The front lens of a small telescope needs a hood against dew and stray lamps. Lamps more than 55° off the axis must not shine on the middle of the glass, and the hood must not cut into the view, which spreads only 1.1° each side of the axis.

Measure forward from the front face of the stop flange on the lens cell, which is 97.6 mm across. The glass begins at 36.5 mm and is 70 mm clear. The cell's skirt reaches forward to 45 mm, and tapers from 95.2 mm across at the flange to 94.2 mm at its front. Three felt pads, 30 mm long, are centred at 17.5 mm, with their faces at 47.95 mm radius. They alone should hold the hood, and a user should be able to pull it off by hand. It will be knocked now and then. Quantity: 50,000 a year.

A push-on cup with an open front does this, and ABS takes knocks and moulds cheaply with a good surface. Its length comes from the lamps: at 76 mm it reaches 39.5 mm ahead of the glass, and with a 47 mm mouth radius it shades the middle from 50° outward. The mouth is 12 mm wider in radius than the glass, so the view is not cut.

The inside opens from 94 mm at the mouth to 95.6 mm at the rear, which is the draft that the core needs. At the pads its radius is about 47.6 mm, so the felt is squeezed some 0.3 mm and grips.

The last 3 mm are parallel and seat over the skirt against the flange. A rim 102 mm across stiffens that end, gives fingers an edge to pull and hides the mould's parting line. Walls are 2 to 2.4 mm, and 3.2 mm at the rim, and two shallow steps run round the outside.

The part in FreeCAD (millimetres):

```python
"""Dew shield. z runs back from the mouth; the flange's face, the brief's datum, is at z = 76."""

from math import radians, tan

import FreeCAD as App
import Part
from FreeCAD import Vector

WALL, DRAFT, LAND = 2, 0.6, 3  # a land is a short seat without draft
K = tan(radians(DRAFT))
SHIELD_R, SHIELD_L, SHIELD_SEAMS, SHIELD_RIM_R, SHIELD_SEAT_R = 49, 76, (59, 66), 51, 47.8

seams = [(SHIELD_R + K * z + 0.2 * (n + step), z) for n, z in enumerate(SHIELD_SEAMS) for step in (0, 1)]
rim = SHIELD_L - LAND

points = [
    (SHIELD_R, 0),
    *seams,
    (SHIELD_R + K * rim + 0.4, rim),
    (SHIELD_RIM_R - 0.1, rim),
    (SHIELD_RIM_R, SHIELD_L),
    (SHIELD_SEAT_R, SHIELD_L),
    (SHIELD_SEAT_R, rim),
    (SHIELD_R - WALL, 0),
]
profile = Part.makePolygon([Vector(r, 0, z) for r, z in points + points[:1]])
shield = Part.Face(profile).revolve(Vector(0, 0, 0), Vector(0, 0, 1), 360)

# the rim's lower edge is the second largest circle
circles = [e for e in shield.Edges if isinstance(e.Curve, Part.Circle)]
circles.sort(key=lambda e: e.Curve.Radius)
shield = shield.makeFillet(0.6, [circles[-2]])

mouth = [e for e in shield.Edges if isinstance(e.Curve, Part.Circle) and abs(e.Curve.Center.z) < 0.001]
result = shield.makeFillet(0.7, mouth)
Part.show(result)
```
